Design the shaft that carries drive from the middle of a radio-controlled truck to its front gearbox. It hangs between two slotted steel cups whose pivot centres are 164.1 mm apart; each cup has a 6.1 mm bore, a slot 2.2 mm wide, and its mouth 4.5 mm from the pivot centre. Measured against the line between the pivots, the front cup's axis is tilted by 6.6 degrees and the rear one's by 0.6. A 2 x 10 mm hardened dowel at each pivot runs in the slot. The shaft turns at 5,300 rpm, sees 0.75 N m when the motor stalls, and has a free channel 10 mm across, open to dust and grit. Yearly need: 50,000.

Both cups are fixed and not in line, so each end must swivel and drive at once. I turn a 6 mm ball on each end and press the dowel through its centre, in a 1.98 mm hole with a small lead-in.

A plain 6 mm bar would touch the front cup: at 6.6 degrees it leans by 0.4 mm just inside the bore, which has only 0.05 mm to spare all round. So a 3.6 mm neck follows each ball until 8 mm from the pivot, then a cone widens to the 6 mm shaft outside the cup. A 1 mm fillet joins neck and ball.

The neck decides the material. 16 x 753 / (π x 3.6³) is 82 MPa in shear, about half of what aluminium 6061-T6 stands before it yields. It therefore holds, at a third of steel's weight. The balls, necks and shaft are all round, which suits turning from bar.

CAD program (CadQuery, mm):

```python
"""Centre shaft."""

from math import radians, sqrt, tan
import cadquery as cq

LEAD = 0.4
AXLE_X, PLATE_T = 137.5, 3
KICK, KICK_X = 6, -111.3  # the nose rises from this crease
SHAFT_H = 21  # differential and pinion axes over the plate
BONE_BALL = 6
DRIVE_PIN = (2, 10)
PRESS_HOLE = DRIVE_PIN[0] - 0.02
FRONT_MOUTH = -45
REAR_MOUTH = -72.5
PLUNGE = 4.5
NOSE = cq.Location((KICK_X, 0, 0), (0, 1, 0), KICK) * cq.Location((-KICK_X, 0, 0))
ENDS = [NOSE * cq.Location((-AXLE_X, 0, PLATE_T), (0, 0, 1), 180), cq.Location((AXLE_X, 0, PLATE_T))]  # front, rear: on the chassis
CENTRE_BALLS = [
    cq.Vector((end * cq.Location((mouth + PLUNGE, 0, SHAFT_H))).toTuple()[0])
    for end, mouth in zip(ENDS, (FRONT_MOUTH, REAR_MOUTH))
]
CENTRE_L = (CENTRE_BALLS[1] - CENTRE_BALLS[0]).Length


def lead_in(d, x, z):
    """A cutter for the chamfer at the +X mouth of a cross hole."""
    return (
        cq.Workplane("XY", origin=(x, 0, z))
        .polyline([(0.1, 0), (0.1, d / 2 + LEAD + 0.1), (-LEAD - 0.2, d / 2 - 0.2), (-LEAD - 0.2, 0)])
        .close()
        .revolve(360, (0, 0), (1, 0))
    )


BONE_NECK_L, BONE_TIP, NECK_FILLET, CENTRE_D, CENTRE_NECK = 8, 2.8, 1, 6, 3.6


def neck_rise(d, neck):
    return (d - neck) / 2 / tan(radians(25))


def ball_ended(length, d, neck):
    """A shaft with a pinned ball at z = 0 and another at its length."""
    ball, r = BONE_BALL / 2, neck / 2
    tip_r = sqrt(ball**2 - BONE_TIP**2)
    root_r = r + NECK_FILLET
    root_z = sqrt((ball + NECK_FILLET) ** 2 - root_r**2)
    head_r, head_z = (v * ball / (ball + NECK_FILLET) for v in (root_r, root_z))
    shoulder = BONE_NECK_L + neck_rise(d, neck)
    body = (
        cq.Workplane("YZ")
        .moveTo(0, -BONE_TIP)
        .lineTo(tip_r, -BONE_TIP)
        .threePointArc((ball, 0), (head_r, head_z))
        .tangentArcPoint((r, root_z), relative=False)
        .lineTo(r, BONE_NECK_L)
        .lineTo(d / 2, shoulder)
        .lineTo(d / 2, length - shoulder)
        .lineTo(r, length - BONE_NECK_L)
        .lineTo(r, length - root_z)
        .tangentArcPoint((head_r, length - head_z), relative=False)
        .threePointArc((ball, length), (tip_r, length + BONE_TIP))
        .lineTo(0, length + BONE_TIP)
        .close()
        .revolve(360, (0, 0), (0, 1))
    )
    pins = (
        cq.Workplane("YZ")
        .pushPoints([(0, 0), (0, length)])
        .circle(PRESS_HOLE / 2)
        .extrude(BONE_BALL, both=True)
    )
    body = body.cut(pins)
    for z in (0, length):
        body = body.cut(lead_in(PRESS_HOLE, ball, z))
    return body


result = ball_ended(CENTRE_L, CENTRE_D, CENTRE_NECK)
```
